Design the spring catch that keeps a lock pin in a trailer jack's foot. A finger must release it, and it stays attached to the pin.

Origin: where the pin's axis crosses the leg's; x runs along the pin towards its tip. The pin's head, 15 mm across, has a 2.5 mm cross hole at x = -30. Its 9.5 mm shank ends at x = 37.6. Between them stands a round socket, 50.8 mm across. From 29.5 mm above the pin, a fixed tube of the same diameter surrounds the retracted leg. Seated, the catch leans 32° from the vertical, to pass beside that tube. A 14 mm ferrule binds its strands at x = -30, starting 25 mm from the pin's axis.

It carries only its own spring force, out in spray and salt. Volume: 20,000 a year.

One length of 2.2 mm wire fits the 2.5 mm hole and makes the whole catch. It is 301 stainless, which is springy and needs no coating in salt.

Both ends turn inwards into the head. The two strands close up for the ferrule, run side by side to 53 mm from the pin, cross over and come down the far side. At the 32° lean the crossing lies 28 mm from the leg's axis and clears the fixed tube by about 0.6 mm.

On the far side the strands spread to straddle the shank with 0.1 mm on each side, and join in a loop under it. Just above the shank the wire rests on the socket at x = 26.5. The loop flares outwards by 20° so that a finger can get behind it, and must be sprung about 6 mm to clear the tip. Bends have a 4.5 mm radius, twice the wire's thickness, to avoid cracks.

The sizes above are those of the seated catch; the program draws the wire free, as it is bent. Wire bent to the seated shape would only touch the socket, without force, and the pin could rattle. So the upper bend on the hook's side is closed by 3° more, from 90° to 93°: the free wire stands about 2 mm further in at the socket, and presses on it when seated.

The part in CadQuery (millimetres):

```python
"""Bail, in its free shape and drawn upright: z runs up the catch, which leans 32 degrees from the vertical on the jack."""

from math import cos, radians, sin
import cadquery as cq

LOCK_D = 9.5
BAIL_D = 2.2
BAIL_R = 4.5
BAIL_X = 30
HOOK_X = 26.5
BAIL_H = 53
BAIL_FORK = 15
HOOK_KNEE = 11
HOOK_FLARE = 20
FERRULE_AT = 25
BAIL_FREE = 3  # degrees that the hook is bent in further than it sits, so that it presses on the socket


def bail_path():
    """Both ends spring into the pin's head; the loop in the middle hooks over its tip and flares out for a finger."""
    w, eye, fork = BAIL_D / 2 + 0.1, (LOCK_D + BAIL_D) / 2 + 0.1, FERRULE_AT - 2
    free, flare = radians(BAIL_FREE), radians(HOOK_FLARE - BAIL_FREE)
    top, strand = cq.Vector(HOOK_X, 0, BAIL_H), cq.Vector(-sin(free), 0, -cos(free))
    knee, down = top + strand * (BAIL_H - HOOK_KNEE), cq.Vector(sin(flare), 0, -cos(flare))
    loop, side = knee + down * (HOOK_KNEE + 1.2), cq.Vector(0, eye, 0)

    def leg(s):
        return [cq.Vector(-BAIL_X, s * 1.5, 0), cq.Vector(-BAIL_X, s * BAIL_FORK, 0),
                cq.Vector(-BAIL_X, s * w, fork), cq.Vector(-BAIL_X, s * w, BAIL_H),
                cq.Vector(HOOK_X, s * w, BAIL_H), top + strand * (BAIL_H - fork) + cq.Vector(0, s * w, 0),
                knee + side * s, loop + side * s]

    there = cq.Wire.makePolygon(leg(1)).fillet(BAIL_R)
    back = cq.Wire.makePolygon(leg(-1)[::-1]).fillet(BAIL_R)
    bend = cq.Edge.makeThreePointArc(loop + side, loop + down * eye, loop - side)
    return cq.Wire.assembleEdges([*there.Edges(), bend, *back.Edges()])


result = cq.Workplane("XZ", origin=(-BAIL_X, 1.5, 0)).circle(BAIL_D / 2).sweep(bail_path())
```
